- Rear half of the valve on top of a toy fire extinguisher, which is also a screwdriver. The valve shows levers and a horn, and keeps the driver's blade from dropping out.
- Datum: the valve's centre; x sideways, z up, seam with the front half at y = 0, rear is +y.
- Handle: its flat top is at z -11.5.
- Blade: a tang 9.6 mm wide and 4 mm thick comes up through the handle, with a 5.4 mm hole at the centre.
- Front half: a 5.2 mm boss passes that hole to y 3.1 and takes a 2.6 x 8 mm screw from the rear. A 2.5 mm peg at x 24.5, z 0 reaches y 2.6.
- Load: a 90 N pull on the blade, half of it on this piece.
- 100,000 a year.

The boss through the tang is what holds the blade, so this half's first task is to support the boss's free end. A tube with a nest 1 mm deep does that: 45 N on 5.2 x 1 mm² is 9 MPa, low for ABS. The screw then draws both halves together over the tang, and its head sits in a well, on a floor 2.8 mm below the face.

A pocket 2.1 mm deep takes half of the tang's thickness with 0.1 mm to spare. The underside is cut flat at z -11.5 to stand on the handle.

The body is a disc 24 mm across and 7.5 mm deep, hollowed to walls of about 1.8 mm. Each lever is 2.2 mm thick in this half. The horn is hollow too, and a six-sided hole in it grips the peg, so that the long end can't gape. The outside and the screw's well draw rearward; the hollows, the pocket, the nest and the six-sided hole draw forward, out of the seam.

CAD program (build123d, mm):

```python
"""Valve back."""

from math import atan2, cos, radians, sin, tan
from build123d import *

WALL = 1.5
DRAFT = 1
FINE = 0.7
TIGHT = 0.08
SCREW_FLOOR = 1.6
PILOT, SCREW_CLEAR, SCREW_WELL, BOSS_D, TUBE_D, BOSS_NEST = 2.05, 2.9, 5.4, 5.2, 8, 1
DOWEL = 2.4
DOWEL_L = 2.6
DOWEL_POST = 4
CAN_TOP = 42.5
VALVE_Z, VALVE_R, VALVE_HALF, GAUGE_D, GAUGE_TICKS = 54, 12, 7.5, 13.5, 7
LEVERS = [[(-4.7, 7.5), (-10.8, 12.7, 6), (-17.4, 14.3, 0.7), (-17, 16.4, 0.7), (-7.5, 19, 20), (4.7, 18.5, 2), (8.8, 12.8, 0.7), (4.7, 8.5)],
          [(-9.4, -1), (-14.6, 4, 5), (-20.7, 2, 0.7), (-22.6, 4, 0.7), (-16, 9, 10), (-7.5, 10), (-4.7, 5.6)]]
HORN, HORN_DOWEL = [(3.4, 9.6), (3.4, 13.2), (4.7, 14.6), (7.3, 30)], (24.5, 0)
BLADE_W = 9.6
BLADE_T = 4
SIDE = Plane.YZ
FRONT = Plane.XZ
ADD = Mode.ADD
CUT = Mode.SUBTRACT
TOOL = Mode.PRIVATE
KEEP = Mode.SUBTRACT  # taken out of a hollow before that is cut, so it stays as a rib or boss


def sketch(points, inset=0):
    """A closed outline through corners (u, v) or (u, v, radius), drawn inset inside them."""
    if sum(a[0] * b[1] - b[0] * a[1] for a, b in zip(points, [*points[1:], points[0]])) < 0:
        points = points[::-1]
    corners, arcs = [Vector(p[0], p[1]) for p in points], []
    for k, here in enumerate(corners):
        come, go = (here - corners[k - 1]).normalized(), (corners[(k + 1) % len(corners)] - here).normalized()
        turn = atan2(come.cross(go).Z, come.dot(go))
        side = 1 if turn > 0 else -1
        inward = Vector(-come.Y - go.Y, come.X + go.X).normalized()
        tip = here + inward * (inset / cos(turn / 2))
        r = max(points[k][2] - side * inset, 0.3) if len(points[k]) > 2 and points[k][2] else 0
        reach = r * tan(abs(turn) / 2)
        arcs.append((tip - come * reach, tip + inward * (side * r * (1 / cos(turn / 2) - 1)), tip + go * reach, r))
    edges = []
    for (start, mid, end, r), following in zip(arcs, [*arcs[1:], arcs[0]]):
        if r:
            edges.append(Edge.make_three_point_arc(start, mid, end))
        if (following[0] - end).length > 1e-5:
            edges.append(Edge.make_line(end, following[0]))
    return Face(Wire(edges))


def rect(u0, u1, v0, v1, r=0):
    return [(u0, v0, r), (u1, v0, r), (u1, v1, r), (u0, v1, r)]


def both_sides(half):
    """The outline whose half at u > 0 is given."""
    return [*half, *[(-p[0], *p[1:]) for p in half[::-1] if p[0]]]


def polar(r, angle, centre=(0, 0)):
    return (centre[0] + r * cos(radians(angle)), centre[1] + r * sin(radians(angle)))


def lean(height, draft=DRAFT):
    return abs(height) * tan(radians(draft))


def feature(solid, mode):
    if mode != TOOL:
        add(solid, mode=mode)
    return solid


def pad(plane, points, start, end, mode=ADD, inset=0, draft=DRAFT, edge=0, bevel=0):
    """Extrudes an outline from start to end with draft (negative: it widens); the far edge is rounded or bevelled."""
    levels = [(start, inset), (end, inset + lean(end - start, draft))]
    if bevel:
        knee = end - bevel * (1 if end > start else -1)
        levels[1:] = [(knee, inset + lean(knee - start, draft)), (end, levels[1][1] + bevel)]
    solid = Solid.make_loft([(plane.offset(h) * sketch(points, i)).outer_wire() for h, i in levels], ruled=True)
    if edge:
        solid = solid.fillet(edge, solid.faces().sort_by(Axis(plane.origin, plane.z_dir))[-1 if end > start else 0].edges())
    return feature(solid, mode)


def spin(plane, centre, profile, mode=ADD, inset=0, start=0, arc=360):
    """Revolves a profile of (radius, height) corners about the plane's normal through centre."""
    origin = plane.from_local_coords((*centre, 0))
    radial = plane.x_dir * cos(radians(start)) + plane.y_dir * sin(radians(start))
    section = Plane(origin, radial, radial.cross(plane.z_dir)) * sketch(profile, inset)
    return feature(Solid.revolve(section, arc, Axis(origin, plane.z_dir)), mode)


def rod(plane, centre, d, start, end, mode=ADD, draft=0, edge=0, bevel=0):
    """A round boss or hole, d across at start, with draft towards end (negative: it widens)."""
    r, way = d / 2 - lean(end - start, draft), 1 if end > start else -1
    tip = [(r, end - way * bevel), (r - bevel, end)] if bevel else [(r, end, edge)]
    return spin(plane, centre, [(0, start), (d / 2, start), *tip, (0, end)], mode)


def screw_tubes(plane, places, meet, root, mode=KEEP):
    """On the half that the shell screws enter: tubes that reach from its wall to the other half's bosses at meet."""
    for at in places:
        rod(plane, at, TUBE_D, meet - (BOSS_NEST if root > meet else -BOSS_NEST), root, mode, draft=-FINE)


def screw_wells(plane, places, meet, outside):
    """Through each tube: a nest for the boss, a floor for the screw's head, and a well for the driver."""
    way = 1 if outside > meet else -1
    nest, seat = meet - way * BOSS_NEST, meet + way * SCREW_FLOOR
    if nest * way < 0:
        screw_tubes(plane, places, meet, 0, ADD)
    for at in places:
        spin(plane, at, [(0, nest), (BOSS_D / 2 + 0.3, nest), (BOSS_D / 2 + 0.1, meet), (SCREW_CLEAR / 2, meet), (SCREW_CLEAR / 2, seat),
                         (SCREW_WELL / 2, seat),
                         (SCREW_WELL / 2 + lean(outside - seat, FINE), outside), (0, outside)], CUT)


def screw_bosses(plane, places, meet, root, mode=KEEP):
    """On the other half: bosses from meet to its wall."""
    for at in places:
        rod(plane, at, BOSS_D, meet, root, mode, draft=-FINE)


def screw_pilots(plane, places, meet, floor):
    way, r = 1 if floor > meet else -1, PILOT / 2
    for at in places:
        spin(plane, at, [(0, meet), (r + 0.3, meet), (r, meet + way * 0.3), (r - lean(floor - meet, FINE), floor), (0, floor)], CUT)


def dowel(plane, at, start, way, d=DOWEL):
    """A short peg that lines up two halves in a hole d across its flats."""
    rod(plane, at, d + TIGHT, start, start + way * DOWEL_L, bevel=0.3)


def flats(d, at, count=6):
    """A polygonal hole: its flats crush on a round peg, and so take up the scatter of moulding without splitting the boss."""
    return [polar(d / 2 / cos(radians(180 / count)), k * 360 / count, at) for k in range(count)]


def dowel_hole(plane, at, mouth, floor, d=DOWEL, count=6):
    """Straight for the peg's length, with a lead-in, and drafted beyond."""
    way, depth = 1 if floor > mouth else -1, abs(floor - mouth)
    levels = [(0, -0.25), (0.25, 0), (min(depth, DOWEL_L), 0), *([(depth, lean(depth))] if depth > DOWEL_L else [])]
    add(Solid.make_loft([(plane.offset(mouth + way * h) * sketch(flats(d, at, count), i)).outer_wire() for h, i in levels], ruled=True), mode=CUT)


side = -1

face, meet = side * VALVE_HALF, -BLADE_T / 2 - 0.1 - BOSS_NEST
with BuildPart() as half:
    rod(FRONT, (0, 0), 2 * VALVE_R, 0, face, draft=DRAFT, edge=2.2)
    for lever in LEVERS:
        pad(FRONT, lever, 0, side * 2.2, bevel=0.4)
    spin(SIDE, (0, 0), [(0, HORN[0][1]), *HORN, (0, HORN[-1][1] + 0.8)], start=90 * side, arc=180)
    pad(FRONT, rect(-10, 10, -20, CAN_TOP - VALVE_Z), 0, face, CUT, draft=-FINE)
    with BuildPart(mode=CUT):
        rod(FRONT, (0, 0), 2 * (VALVE_R - WALL - 0.3), 0, face - side * (WALL + 0.4), draft=DRAFT, edge=0.5)
        spin(SIDE, (0, 0), [(0, HORN[2][1]), (HORN[2][0] - 1.6, HORN[2][1] + 0.6), (HORN[3][0] - 1.8, HORN[3][1] - 1.6), (0, HORN[3][1] - 1)],
             start=90 * side, arc=180)
        pad(FRONT, rect(-BLADE_W / 2 - 0.1, BLADE_W / 2 + 0.1, -15, -5), 0, side * (BLADE_T / 2 + 0.1), draft=FINE)
        (screw_bosses if side > 0 else screw_tubes)(FRONT, [(0, 0)], meet, face)
        rod(FRONT, HORN_DOWEL, DOWEL_POST if side > 0 else BOSS_D - 0.6, 0, side * 9, KEEP, draft=-FINE)
    if side > 0:
        screw_bosses(FRONT, [(0, 0)], meet, 0, ADD)
        screw_pilots(FRONT, [(0, 0)], meet, face - 2.4)
        dowel(FRONT, HORN_DOWEL, 0, -1)
        with BuildPart(mode=CUT):  # the gauge: a sunk dial with its ticks, needle and hub
            rod(FRONT, (0, 0), GAUGE_D, face - 0.5, face, draft=-10)
            pad(FRONT, both_sides([(0.7, 0), (0.25, 4.8)]), face - 1, face, KEEP, draft=0)
            rod(FRONT, (0, 0), 4, face - 1, face, KEEP)
        for k in range(GAUGE_TICKS):
            dial = FRONT.rotated((0, -90 + k * 180 / (GAUGE_TICKS - 1), 0))
            pad(dial, rect(-0.3, 0.3, 5.1, 6.4), face - 0.8, face, CUT, draft=0)
    else:
        screw_wells(FRONT, [(0, 0)], meet, face)
        dowel_hole(FRONT, HORN_DOWEL, 0, -4.6)

result = half.part
```
